Design the floor that carries the hydraulic and vacuum plant inside a battery-driven site machine.

Measure x backward from the front axle and y from the centre plane, positive to the right as one faces forward.
- Side plates to join: inner faces at y ±212.
- Room: from the gearbox at x 82 to a cross tube at x 500.
- Tank feet, screwed from above, M6: x 163 and 213, y ±152.
- Two vacuum pumps, from above, M6: (163, -98), (213, -22), (163, 22), (213, 98).
- Power pack with valves, 18 kg, M8 threads in its base: x 320 and 390, y ±25.
- Charger, 2 kg, M6 threads in its base: x 434 and 484, y ±105.

Allow for 3 g jolts. Rain and leaked oil must not stand on it. One fitter works alone and cannot hold a nut underneath while driving a screw from above. Yearly need: 150.

Everything here stands on one level, so the tray is a flat S355 plate, laser-cut and welded between the side plates. It measures 408 × 424 mm and runs from x 90 to 498, clear of gearbox and cross tube.

Thickness follows from the screws. Tanks and pumps are fastened from above with no nut, so their M6 threads sit in the tray itself, and 6 mm gives one diameter of thread. They are tapped after welding. The plate is then strong enough: the power pack at 3 g puts 530 N at mid-span, 56 N m, or about 60 MPa on a strip 150 mm wide.

Power pack and charger have their own threads, so they get clearance holes of 9 and 6.6 mm for screws from below. A 20 mm hole on the centre line near the front edge drains water and oil.

The model, in CadQuery:

```python
"""Floor tray."""

import cadquery as cq

HALF, SILL_T = 222, 10                     # half the body's width; sill plate
INNER = HALF - SILL_T
TRAY_T = 6
TRAY_X = (90, 498)
TANK_X = 188
PUMP_Y, PACK_X = 60, 355
CHARGER_X = 459
CHARGER_SCREWS = [(CHARGER_X + x, y) for x in (-25, 25) for y in (-105, 105)]
TANK_SCREWS = [(TANK_X + x, y) for y in (-152, 152) for x in (-25, 25)]
PUMP_SCREWS = [(TANK_X + x, y + side) for y in (-PUMP_Y, PUMP_Y) for x, side in ((-25, -38), (25, 38))]
PACK_SCREWS = [(PACK_X + x, y) for x in (-35, 35) for y in (-25, 25)]

tray = (
    cq.Workplane("XY")
    .moveTo(sum(TRAY_X) / 2, 0)
    .rect(TRAY_X[1] - TRAY_X[0], 2 * INNER)
    .extrude(TRAY_T)
)
tray = (
    tray.faces(">Z")
    .workplane(origin=(0, 0, TRAY_T))
    .tag("top")
    .pushPoints(TANK_SCREWS + PUMP_SCREWS)
    .hole(6)
    .workplaneFromTagged("top")
    .pushPoints(PACK_SCREWS)
    .hole(9)
    .workplaneFromTagged("top")
    .pushPoints(CHARGER_SCREWS)
    .hole(6.6)
    .workplaneFromTagged("top")
    .pushPoints([(TRAY_X[0] + 30, 0)])
    .hole(20)  # drain
)

result = tray
```
